Under the top and bottom shelves of a shelving unit, a bar joins the front post to the back post and carries the shelf. The posts are 50 mm round tubes at 300 mm centres, and the bar is welded to both. Measured from its middle, M6 shelf screws pass up through it at 90 mm to either side. Lengthwise rails butt against its inner face at 110 mm to either side; that face lies 7.5 mm from the plane of the post centres. Each rail is held by two M6 bolts put in from the outer side, 7.5 and 22.5 mm below the shelf. A steel sleeve, 9 mm outside and 6.6 mm inside, is welded in round each bolt to take its 4,000 N clamp force. The shelf presses down with up to 400 N. Yearly need: 12,000.

Two bolts at 15 mm centres need a tall side face, so the bar is rectangular E235 steel tube, 30 mm high, 15 mm wide and 1.5 mm thick. Bending is no problem: 400 N in the middle of the 250 mm between posts gives 400 × 250/4 = 25,000 N mm, or about 28 MPa.

Both ends are coped to a 25 mm radius, so they close on the posts for welding. Two vertical 7 mm holes let the shelf screws through with 0.5 mm all round.

The bolt holes differ from side to side. The outer wall is opened to 9.2 mm to admit the sleeve, with a countersink to 10.8 mm that holds the weld, so it can be dressed flush. The inner wall has only a 6.6 mm hole, so the sleeve stops against it and the clamp force passes straight to the rail. All holes are drilled in a jig before the frame is welded and powder-coated.

The model, in FreeCAD:

```python
"""Deep crossbar. The sleeves go in through the outer wall, at +x, and bear on the inner one."""

import FreeCAD as App
import Part
from FreeCAD import Vector

DEPTH = 300
POST_D = 50
POST_R = POST_D / 2
DEEP_TUBE = (15, 30, 1.5)
TUBE_ROUND = 2
RAIL_Y = 110
BOLT_HOLE = 6.6
BOLT_PITCH = 15
SLEEVE_HOLE = 9.2
WELD_SINK = 10.8
SCREW_Y = 90
SCREW_HOLE = 7


def rounded_bar(width, length, height, radius):
    """Centred bar along y with its four long edges rounded."""
    bar = Part.makeBox(width, length, height, Vector(-width / 2, -length / 2, -height / 2))
    long_edges = [e for e in bar.Edges if abs(e.tangentAt(e.FirstParameter).y) > 0.5]
    return bar.makeFillet(radius, long_edges)


def box_tube(tube, length):
    width, height, wall = tube
    bore = rounded_bar(width - 2 * wall, length, height - 2 * wall, TUBE_ROUND - wall)
    return rounded_bar(width, length, height, TUBE_ROUND).cut(bore)


def crossbar(tube):
    """Along y, coped to both posts, with holes for two shelf screws."""
    height = tube[1]
    bar = box_tube(tube, DEPTH - POST_R)
    for y in (-DEPTH / 2, DEPTH / 2):
        bar = bar.cut(Part.makeCylinder(POST_R, height, Vector(0, y, -height / 2)))
    for y in (-SCREW_Y, SCREW_Y):
        bar = bar.cut(Part.makeCylinder(SCREW_HOLE / 2, height, Vector(0, y, -height / 2)))
    return bar


result = crossbar(DEEP_TUBE)
inward = Vector(-1, 0, 0)
for y in (-RAIL_Y, RAIL_Y):
    for z in (-BOLT_PITCH / 2, BOLT_PITCH / 2):
        start = Vector(DEEP_TUBE[0] / 2, y, z)
        bolt = Part.makeCylinder(BOLT_HOLE / 2, DEEP_TUBE[0], start, inward)
        sleeve = Part.makeCylinder(SLEEVE_HOLE / 2, DEEP_TUBE[0] / 2, start, inward)
        sink = Part.makeCone(WELD_SINK / 2, 0, WELD_SINK / 2, start, inward)
        result = result.cut(bolt).cut(sleeve).cut(sink)

Part.show(result)
```
